Without some drag, the pull-out handle of a tool chest would slide out whenever the chest is tilted. Each of its two 16 mm steel legs passes through a pocket in the chest's rim, open at the top, 14 mm long in the leg's direction; from the leg's axis the pocket reaches 9.3 mm to the inner side, 9.5 mm to the outer side, 14.5 mm down to its floor and 17 mm up to the rim's top. Its length and widths are those at the rim's top; all four walls lean in by 0.6°, so that at the floor it is 13.3 mm long and 18.1 mm wide. The piece wanted drops into that pocket before the leg is pushed through and brakes it with about 8 N, dry or wet, from -10 to +40 °C; 200,000 a year.

A rubbery block with a slightly tight bore does this without a separate spring. I mould it in TPU, which stands rubbing well.

The bore is 16.4 mm wide but only 15 mm high, with rounded corners. So the leg is free at the sides and pushes two bars apart, one above and one below, by 0.5 mm each. Both bars are 3.5 mm thick. The lower one hangs between two feet, 3.5 mm above the pocket's floor, so that it can bend as the upper one does; on a solid base it would only be squashed, and the drag would vary more with tolerance.

The block is 18.2 mm wide and at most 13.2 mm long, so it drops in with little play, its soft feet giving by less than 0.1 mm at the pocket's floor, and the pocket's end walls hold it as the leg slides. Its top corners are bevelled. The 8 N is to be measured on first samples.

The part in OpenSCAD (millimetres):

```openscad
// Handle glide. Stands in the rim's corner. Its upper and lower bars spring against a leg with
// about 8 N of drag, so that the handle stays stowed

$fn = 96;

DRAFT = 0.6;
TUB_WALL = 2.5;
CORNER_Z = 284;
GLIDE_L = 14;
TUBE_D = 16;
HANDLE_Z = 301;
GLIDE_TOP = 11;
GLIDE_BORE = [16.4, 15];

eps = 0.01;

foot = CORNER_Z + TUB_WALL - HANDLE_Z;
half = TUBE_D / 2 + 1.1;
length = GLIDE_L - 0.8;

// The whole of an outline that is symmetric in its first coordinate.
function about_u(pts) =
    concat(pts, [for (i = [len(pts) - 1 : -1 : 0]) [-pts[i][0], pts[i][1]]]);

// Extrudes a convex outline to height h, its sides leaning in by DRAFT.
module drafted(h) {
    hull() {
        linear_extrude(eps) children();
        translate([0, 0, h - eps])
            linear_extrude(eps)
                offset(delta = -h * tan(DRAFT)) children();
    }
}

module bore() {
    r = 4.5;
    translate([0, 0, -eps])
        linear_extrude(length + 2 * eps)
            offset(r = r)
                square([GLIDE_BORE[0] - 2 * r, GLIDE_BORE[1] - 2 * r], center = true);
}

module body() {
    drafted(length)
        polygon(about_u([
            [half, -GLIDE_TOP],
            [half, GLIDE_TOP - 2.5],
            [half - 2.5, GLIDE_TOP]
        ]));
}

// The feet run up into the body as far as its middle
module feet() {
    for (u = [half - 1.25, 1.25 - half])
        drafted(length)
            translate([u, foot / 2])
                square([2.5, -foot], center = true);
}

module glide() {
    // Outlines lie in YZ and extrude along +X
    rotate([90, 0, 90])
        difference() {
            union() {
                body();
                feet();
            }
            bore();
        }
}

glide();
```
